- Closes the encoder end of a 40 mm square servo motor and carries its signal socket. One per motor, 100,000 a year.
- Datum: the bracket's face z = 0, on the axis; x toward the plug, y up.
- Bracket: spigot 35.4 x 3.4 with a 1.5 mm cord O-ring on a 33.4 floor; M2 threads at (17.3, 10.4) and its three quarter turns; a locating hole 2.3 x 3 at (-17.3, 10.4).
- Tie screw heads, 5.6 across and 4 high, at (15.8, 15.8) and (-15.8, -15.8).
- M4 screw heads, 7 across, pass at (-16.26, 16.26) and (16.26, -16.26).
- Inside: a board 34 across, with parts and leads up to z = 15.1.
- Socket: foot 5.8 x 2.4 with a flat facing down, 2.4 from its middle, over its inner 1.2; face at x = 23.7, z = 12.1, y = -4; O-ring 6 x 1 round it; plug 10.8 x 17, held by M2 screws at z = 9.3, y = 2 and z = 14.9, y = -10.
- Room behind: to z = 30. IP67, about 90 °C inside.

Seat, pad, pockets and screw ways in one piece call for moulding, and PBT-GF30 stays stiff at 90 °C. A core forms the inside and one slide forms the socket's side.

The bore is 35.6 at the O-ring, with 1° of draft. It clears the spigot by 0.2 mm across, so the thick ring centres the cover, and a 0.45 x 0.8 lead-in gathers the ring. The outside follows the 40 mm square with its two grooves, where about 1.4 mm of wall remains.

The floor is 2 mm, or 1.5 mm under a label's recess, which puts the cover's end at 17.5 mm. Four screw heads sink into 2 mm notches. Pockets 6.4 across clear the tie screws and run 14 deep, so the full corners don't stay solid.

A 2 mm peg lets the cover on one way only. The socket's pad has a keyed seat, a seal groove 0.8 deep, and 3 mm holes for threaded inserts, with two more holes to core it out.

The part in build123d (millimetres):

```python
"""Encoder cover."""

import math
from build123d import *

SQUARE = 40
CORNER_R = 0.8
GROOVE_R = 3.75  # the corner grooves pass an M4 cap screw's head
LIP_R = 0.5
COVER_AT = 60
BODY_LENGTH = 77.5
LEAD_IN = 0.3
MOULD_DRAFT = 0.6
MOUNT_PCD = 46
MOUNT_OFFSET = MOUNT_PCD / 2 * math.cos(math.radians(45))
SEAL_DEPTH = 0.8
SEAL_WIDE = 1.3
SEAL_LAND = 0.7
COVER_SEAL_WIDE = 2
COVER_SPIGOT_H = 2 * SEAL_LAND + COVER_SEAL_WIDE
COVER_LEAD_IN = (0.45, 0.8)  # across and along
COVER_BORE = 35.6
TIE_OFFSET = 15.8
TIE_PLACES = [(TIE_OFFSET, TIE_OFFSET), (-TIE_OFFSET, -TIE_OFFSET)]
MOULDED_GLUE_GAP = 0.15
BOARD_HOLE = 2.2
COVER_LENGTH = BODY_LENGTH - COVER_AT
COVER_FLOOR = 2
COVER_FLOOR_R = 1.5
COVER_DRAFT = 1  # inside
CORING_D = 2.3  # thins the corners that have no screw
HEAD_POCKET_D, HEAD_POCKET_DEPTH = 6.4, 14
COVER_SCREW = (17.3, 10.4)  # turned four times about the axis
COVER_PLACES = [tuple(Vector(*COVER_SCREW).rotate(Axis.Z, 90 * k))[:2] for k in range(4)]
COVER_PEG = (-COVER_SCREW[0], COVER_SCREW[1])  # lets the cover on one way only
COVER_PEG_D = 2
COVER_PEG_H = 2.6
HEAD_NOTCH_W, HEAD_NOTCH_DEPTH = 4.4, 2
RECESS_W, RECESS_LENGTH, RECESS_STEP = 6, 9.5, 0.5
LABEL_FIELD = (20, 14)  # on the rear face
PRY_NOTCH = (2.5, 0.5, 1)  # width, depth and length, in the floor of the upper groove
SOCKET_T = 3.7
SOCKET_INSET = 0.1
PLUG_R = 1.4
SHROUD_PLAY = 0.2
CONTACT_FLOOR = 2.4
INSERT_D, INSERT_LENGTH, INSERT_ROOM = 3, 3, 0.5
ENCODER_AT, ENCODER_UP = 72.1, -4
ENCODER_BLOCKS = [(-5.4, 5.4, 17)]
ENCODER_SCREWS = [(-2.8, -6), (2.8, 6)]
ENCODER_SHROUD_D = 6
ENCODER_WINDOW_D = 4.4
SOCKET_FLAT = (2.4, 1.2)  # from the middle, and height


def slope(degrees):
    return math.tan(math.radians(degrees))


def half_section(*corners):
    """The half section of a turned piece, from (diameter, z) corners."""
    with BuildSketch(Plane.XZ) as section:
        with BuildLine():
            Polyline([(d / 2, z) for d, z in corners], close=True)
        make_face()
    return section.sketch


def ring(bore, outside, height):
    with BuildPart() as part:
        with BuildSketch():
            Circle(outside / 2)
            Circle(bore / 2, mode=Mode.SUBTRACT)
        extrude(amount=height)
    return part.part


def drafted_box(size, radius, height, edge_r=0):
    """A block with round corners that narrows from z = 0 toward that height."""
    lean = abs(height) * slope(MOULD_DRAFT)
    with BuildPart() as box:
        for z, inset in ((0, 0), (height, lean)):
            with BuildSketch(Plane.XY.offset(z)):
                RectangleRounded(size[0] - 2 * inset, size[1] - 2 * inset, radius - inset)
        loft(ruled=True)
        if edge_r:
            fillet(box.edges().group_by(Axis.Z)[-1], edge_r)
    return box.part


def body_outline(z=0, inset=0):
    """The 40 square with its two corner grooves."""
    half, reach = SQUARE / 2 - inset, 4 * GROOVE_R
    middle = MOUNT_OFFSET - GROOVE_R + reach / 2
    with BuildSketch() as outline:
        RectangleRounded(2 * half, 2 * half, CORNER_R)
        with Locations((-middle, middle), (middle, -middle)):
            RectangleRounded(reach + 2 * inset, reach + 2 * inset, GROOVE_R + inset, mode=Mode.SUBTRACT)
        fillet([v for v in outline.vertices() if v.X * v.Y < 0 and max(abs(v.X), abs(v.Y)) > half - 0.01], LIP_R)
    return Pos(0, 0, z) * outline.sketch


def plug_face(at, up, out=0):
    """A plane on the plug side of a piece on the axis: x along the motor, z outward."""
    return Plane(origin=(SQUARE / 2 + out, up, at), x_dir=(0, 0, 1), z_dir=(1, 0, 0))


def plug_block(blocks, height, inset=0, edge_r=0):
    """The stepped body of a plug or its socket."""
    with BuildPart() as block:
        for start, end, width in blocks:
            with Locations(((start + end) / 2, 0)):
                add(drafted_box((end - start - 2 * inset, width - 2 * inset), PLUG_R, height, edge_r))
    return block.part


def seal_groove(shroud_d):
    """For a face seal round a shroud, up from z = 0."""
    return ring(shroud_d - SHROUD_PLAY, shroud_d - SHROUD_PLAY + 2 * SEAL_WIDE, SEAL_DEPTH)


COVER_SOCKET = plug_face(ENCODER_AT - COVER_AT, ENCODER_UP, SOCKET_T)


def cover_skin():
    """The cover's outside, solid."""
    half, top = SQUARE / 2, COVER_LENGTH
    sunk = 0.5  # the socket's pad starts inside the sloping wall
    with BuildPart() as skin:
        loft([body_outline(), body_outline(top, top * slope(MOULD_DRAFT))], ruled=True)
        with Locations(COVER_SOCKET.offset(-SOCKET_T - sunk)):
            add(plug_block(ENCODER_BLOCKS, SOCKET_T + sunk, SOCKET_INSET))
        with BuildSketch(Plane.XY.offset(top - RECESS_LENGTH)):
            with Locations((0, half - RECESS_STEP)):
                Rectangle(RECESS_W, 1, align=(Align.CENTER, Align.MIN))
        extrude(amount=RECESS_LENGTH, taper=-MOULD_DRAFT, mode=Mode.SUBTRACT)
        with BuildSketch(Plane.XY.offset(top)):
            Rectangle(RECESS_W, half, align=(Align.CENTER, Align.MIN))
            RectangleRounded(*LABEL_FIELD, CORNER_R)
        extrude(amount=-RECESS_STEP, mode=Mode.SUBTRACT)
        with BuildSketch(Plane.XY.offset(top)):
            for k in range(4):  # notches for the screws' heads; those beside a groove open into it
                wider = HEAD_NOTCH_W * (k % 2)
                with Locations(Rot(0, 0, 90 * k)), Locations((COVER_SCREW[0] + HEAD_NOTCH_W / 2, COVER_SCREW[1] + wider / 2)):
                    RectangleRounded(2 * HEAD_NOTCH_W, HEAD_NOTCH_W + wider, HEAD_NOTCH_W / 2 - 0.1)
        extrude(amount=-HEAD_NOTCH_DEPTH, mode=Mode.SUBTRACT)
    return skin.part


def cover_room():
    """What the core forms: the encoder's room, pockets for the tie screws' heads, screw holes and the pry notch."""
    depth = COVER_LENGTH - COVER_FLOOR
    wider, lead_in = COVER_LEAD_IN
    mouth_d, floor_d = (COVER_BORE + (COVER_SPIGOT_H - 2 * z) * slope(COVER_DRAFT) for z in (lead_in, depth))
    with BuildPart() as room:
        revolve(half_section((0, 0), (mouth_d + 2 * wider, 0), (mouth_d, lead_in), (floor_d, depth), (0, depth)), Axis.Z)
        fillet(room.edges().filter_by(GeomType.CIRCLE).sort_by(Axis.Z)[-1], COVER_FLOOR_R)
        with BuildSketch():
            with Locations(TIE_PLACES):
                Circle(HEAD_POCKET_D / 2)
            with Locations([(x, -y) for x, y in COVER_PLACES if math.dist((x, -y), COVER_PEG) > CORING_D]):
                Circle(CORING_D / 2)
        extrude(amount=HEAD_POCKET_DEPTH, taper=COVER_DRAFT)
        with BuildSketch(Plane.XY.offset(COVER_LENGTH - HEAD_NOTCH_DEPTH)):
            with Locations(COVER_PLACES):
                Circle(BOARD_HOLE / 2)
        extrude(amount=HEAD_NOTCH_DEPTH - COVER_LENGTH, taper=-MOULD_DRAFT)
        with BuildSketch():
            with Locations((-MOUNT_OFFSET - PRY_NOTCH[0] / 2, MOUNT_OFFSET - GROOVE_R)):
                Rectangle(PRY_NOTCH[0], 2 * PRY_NOTCH[1])
        extrude(amount=PRY_NOTCH[2])
    return room.part


def socket_flat(d):
    """What a flat takes from the foot of the encoder socket, which clocks it in the cover."""
    with BuildPart() as flat:
        with BuildSketch(Plane.XY.offset(-CONTACT_FLOOR)):
            with Locations((0, d)):
                Rectangle(ENCODER_SHROUD_D, ENCODER_SHROUD_D, align=(Align.CENTER, Align.MIN))
        extrude(amount=SOCKET_FLAT[1])
    return flat.part


def cover_port():
    """What the slide forms, about the socket's face: its seat, the leads' window, the seal's groove, and holes for inserts."""
    with BuildPart() as port:
        with BuildSketch():
            Circle((ENCODER_SHROUD_D - SHROUD_PLAY + MOULDED_GLUE_GAP) / 2)
        extrude(amount=-CONTACT_FLOOR)
        add(socket_flat(SOCKET_FLAT[0] + MOULDED_GLUE_GAP / 2), mode=Mode.SUBTRACT)
        with BuildSketch(Plane.XY.offset(-CONTACT_FLOOR)):
            Circle(ENCODER_WINDOW_D / 2)
        extrude(amount=-2 * SOCKET_T, taper=MOULD_DRAFT)
        with Locations((0, 0, -SEAL_DEPTH)):
            add(seal_groove(ENCODER_SHROUD_D))
        with BuildSketch():
            with Locations(ENCODER_SCREWS):
                Circle(INSERT_D / 2)
        extrude(amount=-INSERT_LENGTH - 2 * INSERT_ROOM)
        with BuildSketch():
            with Locations([(x, -y) for x, y in ENCODER_SCREWS]):
                Circle(INSERT_D / 2)  # cores out the pad
        extrude(amount=-INSERT_LENGTH - 2 * INSERT_ROOM, taper=COVER_DRAFT)
    return port.part


with BuildPart() as cover:
    add(cover_skin())
    add(cover_room(), mode=Mode.SUBTRACT)
    with BuildSketch():
        with Locations(COVER_PEG):
            Circle(COVER_PEG_D / 2)
    extrude(amount=-COVER_PEG_H, taper=MOULD_DRAFT)
    chamfer(cover.edges().sort_by(Axis.Z)[0], LEAD_IN)
    with Locations(COVER_SOCKET):
        add(cover_port(), mode=Mode.SUBTRACT)

result = cover.part
```
